Where the lead leaves our display, something has to seal it and keep the potting resin in until it sets. Datum: the centre of the outlet's outer face, Z inward.

The outlet is a round plastic boss, 11 mm across with its edge rounded by 0.4 mm. Its hole is 8.6 mm in diameter down to Z 2.2, with a 0.3 mm lead-in, and 9.2 mm beyond. The lead is 4 mm thick and passes 1.7 mm off the centre, parallel to Z. Epoxy is poured behind your part, 2.3 mm deep, and takes any pull on the lead.

The part is pushed in from outside by hand and must stay there unaided. Keep within 4 mm outside the face and 5 mm inside it. Rain, jets of water, -20 to +60 °C; 100,000 a year.

A soft part that snaps in needs no clip, so this is one TPE moulding. The neck is 8.8 mm in diameter for the 8.6 mm hole, and the lead's hole is 3.9 mm for a 4 mm jacket. On the thin side, the wall goes from 0.75 mm free to 0.6 mm fitted, a squeeze of 20%, which holds back the resin.

Behind the 2.2 mm land, a barb of 9.2 mm catches by 0.3 mm all round. It tapers to 8.3 mm so that it enters easily, and it is small enough to strip from the mould. A cap 10 mm across and 0.6 mm thick stops the part on the outer face.

Outside, a 5.6 mm collar supports the lead to 2.6 mm from the face. A second collar beside it is blind, with a shallow dish.

CAD program (OpenSCAD, mm):

```openscad
// Grommet. Stands on the outlet's top, with its two collars toward -Z.

$fn = 96;
eps = 0.01;

EDGE = 0.4;
OUTLET_ROOM = 9.2;
OUTLET_LAND = 2.2;
CAP_D = 10;
CAP_T = 0.6;
COLLAR_D = 5.6;
COLLAR_H = 2.6;
LEAD_OFF = 1.7;
BLIND_OFF = -2.1;
DISH_D = 3.7;
NECK_D = 8.8; NOSE_D = 8.3; BARB_L = 1.4; LEAD_HOLE = 3.9;  // the thin side of the grommet's neck is squeezed 20 %

// Rounded lower corner of a revolved profile, from the bottom up to the side
function bottom_fillet(radius, z, fillet, steps = 16) = [
    for (i = [0 : steps])
        let (a = -90 + 90 * i / steps)
        [radius - fillet + fillet * cos(a), z + fillet + fillet * sin(a)]
];

module collar() {
    rotate_extrude()
        polygon(concat(
            [[0, 0]],
            bottom_fillet(COLLAR_D / 2, 0, EDGE / 2),
            [
                [COLLAR_D / 2, COLLAR_H - 0.1],
                [0, COLLAR_H - 0.1]
            ]
        ));
}

// neck and barb
module body() {
    rotate_extrude()
        polygon(concat(
            [[0, -CAP_T]],
            bottom_fillet(CAP_D / 2, -CAP_T, EDGE * 0.75),
            [
                [CAP_D / 2, 0],
                [NECK_D / 2, 0],
                [NECK_D / 2, OUTLET_LAND],
                [OUTLET_ROOM / 2, OUTLET_LAND],
                [OUTLET_ROOM / 2, OUTLET_LAND + 0.4],
                [NOSE_D / 2, OUTLET_LAND + BARB_L],
                [0, OUTLET_LAND + BARB_L]
            ]
        ));
}

module grommet() {
    difference() {
        union() {
            body();
            for (x = [LEAD_OFF, BLIND_OFF])
                translate([x, 0, -COLLAR_H]) collar();
        }

        translate([LEAD_OFF, 0, 0])
            cylinder(h = 10, d = LEAD_HOLE, center = true);

        // The spare collar is blind
        translate([BLIND_OFF - 0.2, 0, -COLLAR_H - eps])
            cylinder(h = 0.6 + eps, r1 = DISH_D / 2 + eps, r2 = DISH_D / 2 - 0.6);
    }
}

grommet();
```
